Close the back of a small greased gear case and carry the rear ends of two shafts in it. Zero is where the lead screw's axis meets the case's rear face; x rearward, y toward the thumb, z up. The case spans y -14 to 28 and z ±9.5. It has M2 threads at y -11 and 25, z ±5.5, and 2.5 mm dowels at the same y, z 0, which stand 2.5 mm proud. The idler shaft, at y = 10, runs in a 3 x 7 x 3 ball bearing from x = 0 to 3. The screw's shaft has a thrust ball bearing, 10 mm across, that must be backed at x = 5.2, then a 3 x 7 x 3 bearing from 5.5 to 8.5. It pushes rearward with up to 550 N. A wrist flange lies flat at x = 4; its 24 mm hole is centred on y = 5, with free depth to x = 17. Yearly need: 100.

The flange allows only 4 mm of thickness, but the screw's bearings reach 8.5 mm. So the cover is a 4 mm plate with a round boss that goes on into the flange's hole. At 13.5 mm across it clears that hole by 0.25 mm. I mill it from 6061-T6 and anodise it.

Both small bearings press into 6.99 mm seats with 5 mm reliefs behind their inner rings. The thrust bearing gets 10.3 mm of bore, so that its washer can centre on the balls, and a ledge at x = 5.2 that takes the push. The boss ends closed, with 1.2 mm of metal, which keeps the grease in. Dowel holes of 2.53 mm slide over the pins and line up the shafts. Of the four M2 screws, the two nearer the push take most of it: 550 x 25 / 36 / 2 = 191 N each. All are countersunk, since the flange lies on that face.

The model, in build123d:

```python
"""Gear cover. The brief's zero lies at x = -15, y = -5 here; the axes point the same way."""

import math
from build123d import *

EYE = "eye"  # marks a circle that an outline passes round
RING_PRESS = 0.01
END_PLAY, LEAD_IN = 0.1, 0.3
CLEAR = {2: 2.4, 2.5: 2.9, 3: 3.4}  # ISO 273 clearance holes
SUNK = 2.24  # ISO 10642 head, in diameters
DRILL_POINT = 140
GAP = 19
INSIDE = GAP / 2
REAR_X = -11  # rear face of the cover's plate, on which the wrist flange lies
SCREW_Y = -5  # axis of the lead screw
MODULE = 0.4
PINION_Z = 11
WHEEL_Z = 39
IDLER_Y = SCREW_Y + MODULE * (PINION_Z + WHEEL_Z) / 2
CASE_REAR = -15
CASE_Y = (-19, 23)
COVER_Y = (-16, 20)
COVER_Z = 5.5
DOWEL_SLIP = 2.53  # the cover slides onto the two dowels that are pressed into the case
SMALL_BEARING = (3, 7, 3, 4.3)
THRUST_BEARING = (5, 10, 4)  # one F5-10M takes the screw's pull, another its push: bore, outside, height
THRUST_ROOM, THRUST_FLOAT = 0.3, 0.2  # round their washers, which centre on the balls; of the screw between them
THRUST_FLANGE_T = 1
TAIL_STEP = CASE_REAR + THRUST_FLANGE_T + THRUST_FLOAT + THRUST_BEARING[2]
TAIL_X = TAIL_STEP + LEAD_IN  # the screw's 683 lies here, behind the thrust bearing
TAIL_BOSS_D, TAIL_BOSS_END = 13.5, -5  # the boss, in the wrist flange's hole
RING_RELIEF = 5


def outline(*marks):
    """A face of lines and arcs, anticlockwise. A mark is a corner (x, y, radius) or an eye (x, y, radius, EYE)."""
    lines, edges = [], []
    for a, b in zip(marks, marks[1:] + marks[:1]):
        ra, rb, span = a[2] * (EYE in a), b[2] * (EYE in b), Vector(b[:2]) - Vector(a[:2])
        way = span.normalized().rotate(Axis.Z, math.degrees(math.asin((ra - rb) / span.length)))
        out = Vector(way.Y, -way.X)
        lines.append([Vector(a[:2]) + out * ra, Vector(b[:2]) + out * rb, way])
    for i, mark in enumerate(marks):
        if EYE not in mark:
            cut = mark[2] * math.tan(math.radians(lines[i - 1][2].get_angle(lines[i][2])) / 2)
            lines[i - 1][1] -= lines[i - 1][2] * cut
            lines[i][0] += lines[i][2] * cut
    for i, (start, end, _) in enumerate(lines):
        if (start - lines[i - 1][1]).length > 1e-6:
            edges.append(Edge.make_tangent_arc(lines[i - 1][1], lines[i - 1][2], start))
        edges.append(Edge.make_line(start, end))
    return Face(Wire(edges))


def half_section(contour):
    return Face(Wire.make_polygon([(d / 2, 0, z) for d, z in contour]))


def drill(d, depth, mouth=0, thread=None):
    """Drills down from the current locations, to depth at full diameter. mouth: the countersink's diameter; thread: (size, depth) tapped in it."""
    size, tapped = thread or (d, depth)
    point = d / 2 / math.tan(math.radians(DRILL_POINT / 2))
    top = [(mouth, 0), (size, (size - mouth) / 2)] if mouth else [(size, 0)]
    step = [(size, -tapped), (d, -tapped)] if tapped < depth else []
    add(Solid.revolve(half_section([(0, 0), *top, *step, (d if step else size, -depth), (0, -depth - point)]), 360, Axis.Z), mode=Mode.SUBTRACT)


def countersink(size, depth):
    drill(CLEAR[size], depth, SUNK * size)


def seat(d, depth, edge=LEAD_IN):
    """A flat-bottomed bore with a lead-in, down from the current locations."""
    add(Solid.revolve(half_section([(0, 0), (d + 2 * edge, 0), (d, -edge), (d, -depth), (0, -depth)]), 360, Axis.Z), mode=Mode.SUBTRACT)


def on_end(side, x, *points):
    """Locations at (y, z) on the face at x, which looks toward side."""
    return Locations(*(Location((x, y, z), (0, 90 * side, 0)) for y, z in points))


COVER_SCREWS, COVER_DOWELS = [(y, z) for y in COVER_Y for z in (-COVER_Z, COVER_Z)], [(y, 0) for y in COVER_Y]
CASE_OUTLINE = ((CASE_Y[0], -INSIDE, 1), (CASE_Y[1], -INSIDE, 3), (CASE_Y[1], INSIDE, 3), (CASE_Y[0], INSIDE, 1))
SMALL_SEAT = SMALL_BEARING[1] - RING_PRESS
THRUST_BORE = THRUST_BEARING[1] + THRUST_ROOM
OPEN_SEAT = TAIL_STEP - CASE_REAR
TAIL_SEAT = TAIL_X + SMALL_BEARING[2] - TAIL_STEP


def tail_boss():
    return Face(Wire.make_circle(TAIL_BOSS_D / 2, Plane((SCREW_Y, 0))))


with BuildPart() as cover:
    extrude(Plane.YZ.offset(CASE_REAR) * outline(*CASE_OUTLINE), amount=REAR_X - CASE_REAR)
    extrude(Plane.YZ.offset(REAR_X) * tail_boss(), amount=TAIL_BOSS_END - REAR_X)
    with on_end(-1, CASE_REAR, (IDLER_Y, 0)):
        seat(SMALL_SEAT, SMALL_BEARING[2])  # for a 683
        seat(RING_RELIEF, SMALL_BEARING[2] + LEAD_IN)
    with on_end(-1, CASE_REAR, (SCREW_Y, 0)):
        seat(THRUST_BORE, OPEN_SEAT)  # for an F5-10M
    with on_end(-1, TAIL_STEP, (SCREW_Y, 0)):
        seat(SMALL_SEAT, TAIL_SEAT, END_PLAY)  # for a 683
        seat(RING_RELIEF, TAIL_SEAT + LEAD_IN)
    with on_end(-1, CASE_REAR, *COVER_DOWELS):
        drill(DOWEL_SLIP, REAR_X - CASE_REAR, DOWEL_SLIP + LEAD_IN)
    with on_end(1, REAR_X, *COVER_SCREWS):
        countersink(2, REAR_X - CASE_REAR)

result = cover.part
```
